Front, floor and back of a mower's electrics box; side plates 816 mm apart and a lid complete it. From the middle of the floor's lower front edge (x across, y back, z up, mm):

- Back at y 223. Lid needs the front 210 high, the back 130.
- Rests on frame plates at both ends; M8 at x ±383, y 129 and 194, each ±2 sideways.
- Batteries, 12 kg: M6 ties at x 0 and ±188, y 70.
- Pressed M4 nuts (x/y): ±102/133, ±102/203, 345/126, 345/202, 279/95, 355/95, 283/134, 283/204, 121/182, 245/182.
- Pressed standoffs, 4.2 hole: x −340, −280, −220, −160; y 119 and 209.
- Front (x/z): M32 ±255/36, M16 ±350/170; it also carries the lid's hinges, x ±220 at the top, and its gas spring, −220/54.
- Floor: M32 ±222/84.
- Back: M12 380/66, pressed M6 nut 0/112.
- Water must drain. 300 a year.

Three walls in a row make one folded sheet: two bends, no seam along the floor where water would stand, and, of the walls, only the side plates left to weld. I use 2 mm DC01, which folds cleanly and is thick enough for pressed-in nuts to grip.

The box spans some 770 mm between its bolts, but the front and back walls turn the floor into a deep channel. Batteries and electrics, say 14 kg, jolted at five times their weight give about 130 N m and 5 MPa. The sheet is set by the nuts and by handling, not by strength.

All openings are laser-cut in the flat, so their positions don't depend on a drilling jig. The four mounting holes are slots, 9 × 13 mm and long sideways, which gives the 2 mm each way. Cable openings are 0.4 mm over their thread. Two 6.6 mm drain holes lie near the ends of the floor, at x ±383 and y 162.

The part in build123d (millimetres):

```python
"""Box body. Front wall, floor and rear wall. Origin in the middle of the lower front edge."""

import math
from build123d import *

SHEET = 2
HEAVY = 8
CLEAR = {3: 3.4, 4: 4.5, 6: 6.6, 8: 9, 10: 11, 12: 13.5}  # clearance holes by thread
MOUNT_X = 398
MOUNT_OUT = MOUNT_X + HEAVY
BOX_HALF = MOUNT_OUT + 2
BOX_FRONT = 406
BOX_REAR = 629
BOX_FLOOR = 324
BOX_TOP = 538
BOX_EAVE = 456
BOX_LUG, BOX_SLOT = 30, 13  # tapped lugs under slots in the floor
BOX_BOLTS = [(s * (MOUNT_X - BOX_LUG / 2), y) for s in (1, -1) for y in (535, 600)]
SEAL_GAP = 4
LATCH_Z = BOX_EAVE - 20
DRAINS = ((-383, 568), (383, 568))  # in the floor
AERIAL_X, AERIAL_Z, AERIAL_D = 380, 390, 12  # on the rear wall, as the steel box would screen it
GLAND = (32, 36, 35, 9, 21)
LIFT_SOCKETS, LIFT_SOCKET = ((-350, 494), (350, 494)), (16, 20, 12)  # in the front wall: x, z; thread, flats and length inside
DECK_GLANDS = ((-255, 360), (255, 360))  # M32 in the front wall
FLOOR_GLANDS = ((-222, 490), (222, 490))  # M32: x, y
BATTERY_X = 94
BATTERY_Y = 476
TIES = (-2 * BATTERY_X, 0, 2 * BATTERY_X)
UNITS = {"Controller": ((0, 574), (190, 90, 52), (204, 70)), "Breaker": ((345, 570), (46, 62, 44), (0, 76)),
         "Charge breaker": ((317, 501), (62, 44, 44), (76, 0)),
         "Contactor": ((283, 575), (50, 56, 62), (0, 70)), "Bus bar": ((183, 588), (110, 64, 30), (124, 0))}
BOARD_AT = (-250, 570)
BOARD_HOLES = [(x, y) for x in (-90, -30, 30, 90) for y in (-45, 45)]
BOARD_SCREWS = [(BOARD_AT[0] + x, BOARD_AT[1] + y) for x, y in BOARD_HOLES]
CUT = Mode.SUBTRACT


def grid(du, dv, about=(0, 0)):
    """The corners of a rectangle of holes; two if one spacing is 0."""
    return sorted({(about[0] + i * du / 2, about[1] + j * dv / 2) for i in (-1, 1) for j in (-1, 1)})


def outline(*corners):
    """A face through corners (u, v) or (u, v, radius)."""
    if sum(a[0] * b[1] - a[1] * b[0] for a, b in zip(corners, corners[1:] + corners[:1])) < 0:
        corners = corners[::-1]
    points, runs, edges = [Vector(c[0], c[1]) for c in corners], [], []
    for k, (corner, p) in enumerate(zip(corners, points)):
        a, b = (points[k - 1] - p).normalized(), (points[(k + 1) % len(points)] - p).normalized()
        r, half = corner[2] if len(corner) > 2 else 0, math.radians(a.get_angle(b)) / 2
        back = r / math.tan(half)
        runs.append((p + a * back, p + (a + b).normalized() * (r / math.sin(half) - r), p + b * back) if r else (p,))
    for run, after in zip(runs, runs[1:] + runs[:1]):
        if len(run) == 3:
            edges.append(Edge.make_three_point_arc(*run))
        if (after[0] - run[-1]).length > 1e-6:
            edges.append(Edge.make_line(run[-1], after[0]))
    return Face(Wire(edges))


def folded(line, t, r):
    """The section of a sheet with one face along line and its thickness to the left; r is the inside radius of the bends."""
    points = [Vector(*p) for p in line]
    ways = [(b - a).normalized() for a, b in zip(points, points[1:])]
    near, far = [], []
    for p, a, b in zip(points, ways[:1] + ways, ways + ways[-1:]):
        q, turn = p + Vector(0, 0, 1).cross(a + b) * (t / (1 + a.dot(b))), a.cross(b).Z
        near.append((p.X, p.Y, (r + t * (turn > 0)) * (abs(turn) > 1e-6)))
        far.append((q.X, q.Y, (r + t * (turn < 0)) * (abs(turn) > 1e-6)))
    return outline(*near, *far[::-1])


def plate(face, t, *holes):
    """A plate in the YZ plane, t thick about x = 0, with holes (y, z, d)."""
    with BuildPart() as part:
        with BuildSketch(Plane.YZ):
            add(face)
            for y, z, d in holes:
                with Locations((y, z)):
                    Circle(d / 2, mode=CUT)
        extrude(amount=t / 2, both=True)
    return part.part


def rod(d, start, end):
    """A cylinder from point to point."""
    run = Vector(end) - Vector(start)
    return Solid.make_cylinder(d / 2, run.length, Plane(origin=start, z_dir=run))


CLINCH, STANDOFF_HOLE = {4: (5.4, 7.9, 2), 6: (8.7, 11, 4)}, 4.2  # clinch nuts by thread: hole, body, height
UNIT_SCREWS = {name: grid(*screws, middle) for name, (middle, size, screws) in UNITS.items()}

depth = BOX_REAR - BOX_FRONT
floor_holes = [(GLAND[0] + 0.4, FLOOR_GLANDS), (CLEAR[6], [*DRAINS, *[(x, BATTERY_Y) for x in TIES]]), (STANDOFF_HOLE, BOARD_SCREWS),
               (CLINCH[4][0], [p for screws in UNIT_SCREWS.values() for p in screws])]
with BuildPart() as body:
    add(plate(folded([(0, BOX_TOP - SEAL_GAP - BOX_FLOOR), (0, 0), (depth, 0), (depth, BOX_EAVE - 2 - BOX_FLOOR)], SHEET, SHEET), 2 * BOX_HALF))
    add([rod(d, (x, y - BOX_FRONT, 0), (x, y - BOX_FRONT, SHEET)) for d, points in floor_holes for x, y in points], mode=CUT)
    with BuildSketch():
        with Locations(*[(x, y - BOX_FRONT) for x, y in BOX_BOLTS]):
            SlotOverall(BOX_SLOT, CLEAR[8])
    extrude(amount=SHEET, mode=CUT)
    add([rod(d + 0.4, (x, 0, z - BOX_FLOOR), (x, SHEET, z - BOX_FLOOR))
         for d, points in ((LIFT_SOCKET[0], LIFT_SOCKETS), (GLAND[0], DECK_GLANDS)) for x, z in points], mode=CUT)
    add([rod(d, (x, depth - SHEET, z - BOX_FLOOR), (x, depth, z - BOX_FLOOR))
         for d, x, z in ((CLINCH[6][0], 0, LATCH_Z), (AERIAL_D + 0.4, AERIAL_X, AERIAL_Z))], mode=CUT)

result = body.part
```
